Please design the right-hand section of a conveyor's front wall: 500 mm long, 25 a year. Positions are mm from its left seam / below its top. The section before it is 140 mm high.

Behind it:
- joining plate: M6 threads 21/46, 92
- spacers: M6 threads 102 and 354/40, 91
- leg: M6 threads 483/100, 170
- shaft bearing, 130 N: M6 bolts 415/29, 81
- motor, to be hidden: 57 mm square, centre 315/162, sliding 5 mm each way

In front, all held by screws, except the reset button, which has a ring nut behind the wall:
- press column: M6, 58 and 128/13; it pulls up with 75 N and tilts with 11 N m
- guide bracket: M5, 317/58, 84
- sensor bracket: M6, 345/8
- stop button: M4, 393/43, 437/67; lead 5 mm thick at 386/69
- end cover: M6, 483/40, 74, 128, 187
- 12 mm reset button: 154/68

The motor decides the outline. It reaches 162 + 28.5 = 190.5 mm below the top, so the wall deepens from 140 to 210 mm. The slope runs from 70 to 210 mm along the plate and is finished well before the motor begins at about 281 mm. Its two corners are rounded to 30 mm.

The press column loads the wall most. Its 11 N m on two screws 70 mm apart gives about 157 N each, and its pull adds 38 N, still little for M6 in 8 mm of 6061-T6.

The plate is cut by laser, drilled in a jig and anodised. Its countersinks and threads are masked and stay bare, because the wall is earthed through its screws and the anodised layer insulates. Holes for joining plate, spacers and leg are countersunk, because those neighbours carry the threads. Pieces screwed on from outside, and the bearing's bolts from inside, get threads right through the plate. The reset button has a 12.2 mm hole, and the stop button's lead has one of 8.5 mm for a rubber sleeve.

The model, in build123d:

```python
"""Front drive plate."""

import math
from typing import NamedTuple
from build123d import *

RIGHT = (1, 0, 0)
REAR = (0, 1, 0)
FRONT = (0, -1, 0)
UP = (0, 0, 1)
DOWN = (0, 0, -1)
CUT = Mode.SUBTRACT
LENGTH, PLATE, PLATE_H, DEEP_H = 1520, 8, 140, 210
INSIDE = 72  # half the width between the side plates
OUTSIDE = INSIDE + PLATE
DEEP_FROM, DEEP_TO, TAIL_R, HEAD_R = 1090, 1230, 70, 30
SEAMS, SEAM_GAP, SPLICE_PITCH, SPLICE_Z = (503, 1020), 0.6, 42, (-46, -92)
SPACER_X = (151, 404, 606, 912, 1122, 1374)
SPACER_Z = (-40, -91)
LEG_X = (36, 1503)
LEG_Z = (-100, -128, -170)
SHEET = 1.5
BUSH_X, BUSH_Z, BUSH_D, SLEEVE_D = (75, 760, 1240), -123, 20, 8.5  # cable ways
GUARD_Z = 6
RESET_AT, RESET_D = (1174, -68), 12
TAIL_X, HEAD_X, AXLE_Z = 85, 1435, -55
BLOCK_T = 16
BLOCK_PITCH = 52
BLOCK_Y = INSIDE - BLOCK_T
STAGGER = 16
DRAW_X = (14, 24)
DRAW_T = 18
MOTOR_X, MOTOR_Z, MOTOR_PLATE_T, MOTOR_SLIDE = 1335, -162, 6, 10
NEMA23 = (57, 47.14, 38.1, 8)
HOME_R = 36
COVER_SLEEVE = (4.3, 6, 8)
BRACKET_X = (354, 848, 1337)
TOWER_X = 258
UPRIGHT_T = 12
UPRIGHT_X = 12
DOWEL_AT = (-38, INSIDE + PLATE / 2)
PUSHER_X = 133
MID_X = 723
STATION_Y = -OUTSIDE - PLATE
MID_TOOL_X = -60
EXIT_EYE_X = 1400
EYE_T = 3
ANVIL_X = MID_X + MID_TOOL_X  # a cross spacer stands under the bed here, and another under the end tool
END_X = 1114
END_T = 10
TOOL_X = 1260
POST_X = 956
POST_CLAMP_Z = (-25, -75)
LIGHT_X = 248
LIGHT_L = 914
LIGHT_T = 3
STOP_WAY = (-29, -14)
HANGER_X = (440, 875)
FRAME_EARTH_AT = (560, -80)
PITCH = {3: 0.5, 4: 0.7, 5: 0.8, 6: 1, 8: 1.25, 10: 1.5}
CLEAR = {3: 3.4, 4: 4.5, 5: 5.5, 6: 6.6, 8: 9, 10: 11}
HEADS = {"Cap": {3: (5.5, 3, 2.5), 4: (7, 4, 3), 5: (8.5, 5, 4), 6: (10, 6, 5)},
         "Button": {3: (5.7, 1.65, 2), 4: (7.6, 2.2, 2.5), 5: (9.5, 2.75, 3), 6: (10.5, 3.3, 4)},
         "Sunk": {3: (6.72, 1.86, 2), 4: (8.96, 2.48, 2.5), 5: (11.2, 3.1, 3), 6: (13.44, 3.72, 4)},
         "Hex": {6: (10, 4, 10)}, "Set": {4: (4, 0, 2), 6: (6, 0, 3)}, "Thumb": {5: (20, 4, 0), 6: (24, 5, 0)}, "Star": {6: (30, 20, 0)}, "Wing": {6: (36, 30, 0)}}


class Screws(NamedTuple):
    """A pattern of like screws: the points under their heads and the way their shanks point."""
    kind: str
    d: int
    length: float
    way: tuple
    points: list
    black: bool = False

    def along(self, *xs):
        """The pattern at each of these stations."""
        return self._replace(points=[(x + dx, y, z) for dx in xs for x, y, z in self.points])

    def on(self, side):
        """A pattern of the front side (-1), as it is there or on the rear side (1)."""
        return self._replace(way=(self.way[0], -side * self.way[1], self.way[2]), points=[(x, -side * y, z) for x, y, z in self.points])

    def lifted(self, by):
        """The pattern with washers of this thickness under its heads."""
        return self._replace(points=[tuple(v - w * by for v, w in zip(p, self.way)) for p in self.points])

    def only(self, x0, x1):
        return self._replace(points=[p for p in self.points if x0 < p[0] < x1])


def grid(xs, ys, zs):
    """All points with these coordinates; each is a number or several."""
    xs, ys, zs = (v if isinstance(v, (tuple, list)) else (v,) for v in (xs, ys, zs))
    return [(x, y, z) for x in xs for y in ys for z in zs]


def pair(pitch, middle=0):
    return middle - pitch / 2, middle + pitch / 2


def on_drive_line(s):
    """The point s from the motor shaft toward the head shaft."""
    f = s / math.hypot(HEAD_X - MOTOR_X, AXLE_Z - MOTOR_Z)
    return MOTOR_X + f * (HEAD_X - MOTOR_X), MOTOR_Z + f * (AXLE_Z - MOTOR_Z)


SPACER_SCREWS = Screws("Sunk", 6, 20, REAR, grid(0, -OUTSIDE, SPACER_Z))
SPLICE_SCREWS = Screws("Sunk", 6, 16, REAR, grid(pair(SPLICE_PITCH), -OUTSIDE, SPLICE_Z))
LEG_SCREWS = Screws("Sunk", 6, 20, REAR, grid(0, -OUTSIDE, LEG_Z[:2]))
HEAD_LEG_SCREWS = Screws("Sunk", 6, 20, REAR, grid(0, -OUTSIDE, LEG_Z[::2]))  # under the head cover
HEAD_COVER_SCREWS = Screws("Button", 6, 10, REAR, grid(0, -OUTSIDE - SHEET, (-40, -74, -128, -187)))
TAIL_GUARD_SCREWS = Screws("Button", 4, 16, DOWN, [(105, -INSIDE - PLATE / 2, GUARD_Z + SHEET)])
BLOCK_BOLTS = Screws("Hex", 6, 25, FRONT, grid(0, -BLOCK_Y + 1.6, pair(BLOCK_PITCH, AXLE_Z)))
DRAW_BLOCK_SCREWS = Screws("Cap", 4, 25, FRONT, grid(sum(DRAW_X) / 2, DRAW_T - INSIDE, pair(22, AXLE_Z)))
MOTOR_PLATE_SCREWS = Screws("Button", 5, 16, FRONT, grid(pair(92), OUTSIDE + MOTOR_PLATE_T, pair(18, MOTOR_Z - 17)))
DRIVE_COVER_SCREWS = Screws("Cap", 4, 16, FRONT, [(x, OUTSIDE + COVER_SLEEVE[2], z) for x, z in map(on_drive_line, (66, 86))])
BRACKET_SCREWS = Screws("Button", 5, 20, REAR, grid(0, -OUTSIDE - 12, (-58, -84)))
UPRIGHT_SCREWS = Screws("Button", 5, 20, REAR, grid(0, -OUTSIDE - UPRIGHT_T, (-48, -76)))
UPRIGHTS = (PUSHER_X, TOWER_X + UPRIGHT_X)
STATION_BOLTS = Screws("Button", 6, 16, REAR, grid((*pair(SPLICE_PITCH, SEAMS[0] - MID_X), -159), STATION_Y, SPLICE_Z) + grid(98, STATION_Y, (-20, -60))
                       + [(x, STATION_Y, z) for x, z in ((-259, -13), (-241, -117), (-159, -70))])
END_FOOT_SCREWS = Screws("Button", 6, 20, REAR, grid((-36, 34), -OUTSIDE - END_T, -13))
EXIT_KNOB = Screws("Star", 6, 12, REAR, [(-35, -OUTSIDE - EYE_T, -8)])


def take_up_bolts(side):
    """They are staggered, so that the block can't turn on them. The rear block is the front one turned over."""
    return BLOCK_BOLTS._replace(points=[(x, y, z) for x, (_, y, z) in zip(pair(side * STAGGER), BLOCK_BOLTS.points)]).on(side)


POST_CLAMP_SCREWS = Screws("Cap", 6, 20, FRONT, grid(pair(56), OUTSIDE + 13, 0))
LIGHT_BRACKETS = (LIGHT_X, LIGHT_X + LIGHT_L + LIGHT_T)
LIGHT_FOOT_SCREWS = Screws("Button", 5, 12, FRONT, grid(-22, OUTSIDE + LIGHT_T, (-43, -67)))
STOP_BASE_SCREWS = Screws("Button", 4, 10, REAR, [(-22, -OUTSIDE - 2.5, AXLE_Z + 12), (22, -OUTSIDE - 2.5, AXLE_Z - 12)])
AIR_BRACKET_SCREWS = Screws("Button", 6, 16, REAR, grid(18, STATION_Y, (-102, -128)), True)
FRAME_EARTH_SCREW = Screws("Button", 4, 8, FRONT, [(FRAME_EARTH_AT[0], OUTSIDE + 1, FRAME_EARTH_AT[1])])
HANGER_SCREWS = Screws("Sunk", 6, 16, FRONT, grid(0, OUTSIDE, (-106, -128)))
TRAY_SCREWS = Screws("Button", 5, 10, FRONT, grid((180, 650, 1150), OUTSIDE + SHEET, -110))
BASE = (Align.CENTER, Align.CENTER, Align.MIN)


def across(axis, at):
    """The sketch plane square to an axis. Its coordinates are y, z for X; x, z for Y; x, y for Z."""
    return {"X": Plane.YZ.offset(at), "Y": Plane.XZ.offset(-at), "Z": Plane.XY.offset(at)}[axis]


def pull(sketch, axis, a, b, mode=Mode.ADD):
    extrude(sketch.sketch, b - a, dir={"X": RIGHT, "Y": REAR, "Z": UP}[axis], mode=mode)


def prism(axis, a, b, corners, mode=Mode.ADD):
    """An outline extruded from a to b. A corner is (u, v) or (u, v, radius)."""
    with BuildSketch(across(axis, a)) as outline:
        Polygon(*[c[:2] for c in corners], align=None)
        for c in corners:
            if len(c) > 2 and c[2]:
                fillet(outline.vertices().sort_by_distance((*c[:2], 0))[0], c[2])
    pull(outline, axis, a, b, mode)


def rect(u0, u1, v0, v1, r=0):
    return [(u0, v0, r), (u1, v0, r), (u1, v1, r), (u0, v1, r)]


def rod(at, way, d, length, mode=Mode.ADD):
    with Locations(Plane(at, z_dir=way)):
        Cylinder(d / 2, length, align=BASE, mode=mode)


def lathe(at, way, profile, mode=Mode.ADD):
    """A profile of (radius, height) revolved about the line through at along way."""
    out = Plane(at, z_dir=way).x_dir
    with BuildSketch(Plane(at, x_dir=out, z_dir=out.cross(Vector(way)))) as outline:
        Polygon(*profile, align=None)
    revolve(outline.sketch, Axis(at, way), mode=mode)


def clearance(*patterns):
    for s in patterns:
        for p in s.points:
            rod(p, s.way, CLEAR[s.d], s.length, CUT)
            if s.kind == "Sunk":
                r = HEADS["Sunk"][s.d][0] / 2
                lathe(p, s.way, [(0, 0), (r, 0), (0, r)], CUT)


def tapped(*patterns, blind=False, spare=2):
    """Threads that run out through the piece, or end two pitches past the screws with the tap drill three pitches deeper."""
    for s in patterns:
        for p in s.points:
            start = Vector(p) - Vector(s.way) * spare
            rod(start, s.way, s.d, spare + s.length + (2 * PITCH[s.d] if blind else 6), CUT)
            if blind:
                rod(p, s.way, round(s.d - PITCH[s.d], 1), s.length + 5 * PITCH[s.d], CUT)


side = -1
section = 2

x0, x1 = (0, *SEAMS, LENGTH)[section:section + 2]
long, gap, faces = x1 - x0, SEAM_GAP / 2, sorted((side * INSIDE, side * OUTSIDE))
outline = [[(0, -PLATE_H, 3), (long - gap, -PLATE_H), (long - gap, 0), (0, 0, TAIL_R)], rect(gap, long - gap, -PLATE_H, 0),
           [(gap, -PLATE_H), (DEEP_FROM - x0, -PLATE_H, 30), (DEEP_TO - x0, -DEEP_H, 30), (long, -DEEP_H, 3), (long, 0, HEAD_R), (gap, 0)]][section]
plain = [SPACER_SCREWS.along(*SPACER_X, ANVIL_X), SPLICE_SCREWS.along(*SEAMS[side < 0:]), LEG_SCREWS.along(LEG_X[0]), HEAD_LEG_SCREWS.along(LEG_X[1])]
threaded = [DRAW_BLOCK_SCREWS, BLOCK_BOLTS.along(HEAD_X), UPRIGHT_SCREWS.along(*UPRIGHTS), BRACKET_SCREWS.along(*BRACKET_X), END_FOOT_SCREWS.along(END_X), HEAD_COVER_SCREWS.along(LEG_X[1])]
plain, threaded = [s.on(side) for s in plain], [s.on(side) for s in threaded] + [take_up_bolts(side).along(TAIL_X)]
if side < 0:
    threaded += [STATION_BOLTS.along(MID_X), STOP_BASE_SCREWS.along(TAIL_X, HEAD_X), AIR_BRACKET_SCREWS, EXIT_KNOB.along(EXIT_EYE_X)]
    ways = [(BUSH_X[1], BUSH_Z, BUSH_D), (*RESET_AT, RESET_D + 0.2), *[(x + STOP_WAY[0], AXLE_Z + STOP_WAY[1], SLEEVE_D) for x in (TAIL_X, HEAD_X)]]
else:
    plain += [HANGER_SCREWS.along(*HANGER_X), SPACER_SCREWS.on(1).along(TOOL_X)]
    threaded += [MOTOR_PLATE_SCREWS.along(MOTOR_X), DRIVE_COVER_SCREWS, LIGHT_FOOT_SCREWS.along(*LIGHT_BRACKETS), TRAY_SCREWS, FRAME_EARTH_SCREW,
                 POST_CLAMP_SCREWS._replace(points=[(x + POST_X, y, z) for x, y, _ in POST_CLAMP_SCREWS.points for z in POST_CLAMP_Z])]
    ways = [*[(x, BUSH_Z, BUSH_D) for x in BUSH_X], (HEAD_X, AXLE_Z, 22), (HEAD_X + HOME_R, AXLE_Z, 8)]
with BuildPart() as plate:
    prism("Y", *faces, outline)
    clearance(*[s.only(x0, x1).along(-x0) for s in plain])
    tapped(*[s.only(x0, x1).along(-x0) for s in threaded])
    for x, z, d in ways:
        if x0 < x < x1:
            rod((x - x0, faces[0], z), REAR, d, PLATE, CUT)
    if section == 0:
        tapped(TAIL_GUARD_SCREWS.on(side), blind=True)
    if section == 0 and side < 0:
        lathe((TOWER_X + DOWEL_AT[0], -DOWEL_AT[1], 0), DOWN, [(0, 0), (2, 0), (2, 10), (0, 11.2)], CUT)
    if section == 2 and side > 0:  # the conveyor motor passes through this window
        prism("Y", *faces, rect(*pair(NEMA23[0] + MOTOR_SLIDE + 3, MOTOR_X - x0), *pair(NEMA23[0] + 3, MOTOR_Z), 3), CUT)

result = plate.part
```
